For the forked legs of a foosball table, 600 inner branches are needed a year. The branch starts on the flat inner face of a leaning 80 mm square arm, 3 degrees off square to it, and runs up toward the table's middle at 55 degrees from upright. From the centre of that joint, the underside of a horizontal rail is 202 mm higher. The rail is 80 mm wide and 24 mm thick, and the branch supports it with its middle 288 mm further in. The rail is glued to the branch and held by two upright 6 x 70 mm wood screws, put in from above. The rail presses down with up to 1.1 kN. The leg is on show and should look like one piece of solid furniture.

To look like one piece with its neighbour, the branch is oak of the same 80 mm square, with 2 mm edges and varnish. Its axis is 351 mm long. The lower end is cut 3 degrees off square and the upper end at 55 degrees, which gives the rail a seat about 140 mm long.

Two 12 mm dowels, side by side 40 mm apart and 41 mm deep, hold the lower end. If the rail gave no support sideways, the joint would see 1,100 x 0.288 = 317 N·m. Across the dowel holes, 56 mm of width remains, and the stress in the wood is 5.3 MPa; oak breaks at about 90. The glued joint itself is to be tested.

The rail's screws need care, because upright holes in so flat an arm soon reach its underside. At the middle of the seat there are only 49 mm of wood below, and the pilots are 48 deep. I move them 35 mm toward the leg, where there are 73 mm, and about 18 mm of wood stays round them.

CAD program (OpenSCAD, mm):

```openscad
// Flat arm, drawn upright along z from the centre of its lower joint; in the leg it leans 55 degrees toward -x.

$fn = 96;

CABINET_Z = 560;
TIMBER = 80;
TIMBER_R = 2;
POST_Z = 33;
POST_L = 290;
// lean of the two arms from upright
STEEP = 32;
FLAT = -55;
ARM_TOP = 10;  // over the cabinet's lower edge
RAIL_SCREW_X = 35;  // from the middle of the arm's top
RAIL_SCREW_PITCH = 40;
ARM_PILOT = 4.2;
ARM_PILOT_DEPTH = 48;
DOWEL_D = 12;
DOWEL_L = 80;
BUTT_PITCH = 40;
GLUE_ROOM = 1;
BUTT_TILT = STEEP - 90 - FLAT;
BUTT_Z = TIMBER / 2 * (1 / cos(BUTT_TILT) - tan(STEEP / 2));
// height where the flat arm meets the steep one
FLAT_Z = POST_L + TIMBER / 2 * sin(STEEP) + BUTT_Z * cos(STEEP);
ARM_L = (CABINET_Z + ARM_TOP - POST_Z - FLAT_Z) / cos(FLAT);
DOWEL_DEPTH = DOWEL_L / 2 + GLUE_ROOM;
eps = 0.01;

// Leg timber along z; its two cuts are tilted about y by start and end.
module timber(length, start, end) {
    half = TIMBER / 2 + eps;
    start_rise = half * tan(start);
    end_rise = half * tan(end);
    intersection() {
        translate([0, 0, -TIMBER])
            linear_extrude(length + 2 * TIMBER)
                offset(r = TIMBER_R)
                    square(TIMBER - 2 * TIMBER_R, center = true);
        rotate([90, 0, 0])
            linear_extrude(2 * half, center = true)
                polygon([
                    [-half, start_rise],
                    [half, -start_rise],
                    [half, length - end_rise],
                    [-half, length + end_rise],
                ]);
    }
}

module dowel_holes() {
    rotate([0, BUTT_TILT, 0])
        for (s = [-1, 1])
            translate([0, s * BUTT_PITCH / 2, -eps])
                cylinder(d = DOWEL_D, h = DOWEL_DEPTH + eps);
}

// where the top rail's two screws enter the arm
module arm_pilots() {
    translate([0, 0, ARM_L])
        rotate([0, -FLAT, 0])
            for (s = [-1, 1])
                translate([RAIL_SCREW_X, s * RAIL_SCREW_PITCH / 2, -ARM_PILOT_DEPTH])
                    cylinder(d = ARM_PILOT, h = ARM_PILOT_DEPTH + eps);
}

difference() {
    timber(ARM_L, BUTT_TILT, -FLAT);
    dowel_holes();
    arm_pilots();
}
```
